When 22 mm copper tube is bent by hand round a fixed grooved former, its outer side needs support too. This loose piece lies between the tube and a roller that circles the former.

Datum: the former's axis.
- The tube's outside runs at 98 mm radius. The former's rim ends at 92 mm.
- The roller is 34 mm across and 24 mm long, centred at 131 mm radius. It needs 3 to 4 mm of clearance over a straight tube, so that it bears about 30 mm ahead of the bend.
- At the start the piece is pushed against a stop 31 mm behind the bend's beginning. It must last for 93° of bend.
- The roller presses with up to 5 kN.
- It is fitted and removed by hand, on site.
- Quantity: 5,000 a year.

The section is the same from end to end, so I extrude it in 6061-T6 aluminium, saw it to length and tumble it.

The roller's inner side passes at 131 − 17 = 114 mm, which leaves 16 mm outside the tube. I put 12.6 mm of solid metal under the groove, and 3.4 mm remains as clearance. The back is flat for the roller.

The groove has an 11.1 mm radius, 0.1 mm over the tube's. The bar is 22 mm wide and 18 mm high, which takes its lips to within 0.6 mm of the former's rim, so the tube has almost no gap to spread into. The lips are 1.5 mm wide with 0.7 mm rounded corners, which suits extrusion and the hand.

The length is the stop's distance, the arc and the roller's lead: 31 + 159 + 30 = 220 mm. That leaves no margin for slip, so it needs a trial bend.

CAD program (CadQuery, mm):

```python
"""Large guide. X runs along it from one end, and its flat back lies in Y = 0.

The groove faces +Y; in use the former's axis is parallel to Z at Y = 110.6.
"""

from math import sqrt
import cadquery as cq

tube = 22
guide_l, guide_w, guide_h = 220, 22, 18
GROOVE_PLAY = 0.2
GUIDE_LIP = 1.5
LIP_R = 0.7

groove = (tube + GROOVE_PLAY) / 2
groove_y = guide_h + sqrt(groove**2 - (guide_w / 2 - GUIDE_LIP) ** 2)

bar = (
    cq.Workplane("YZ")
    .rect(guide_h, guide_w, centered=(False, True))
    .extrude(guide_l)
    .cut(cq.Workplane("YZ").center(groove_y, 0).circle(groove).extrude(guide_l))
    .edges("|X")
    .fillet(LIP_R)
)

result = bar
```
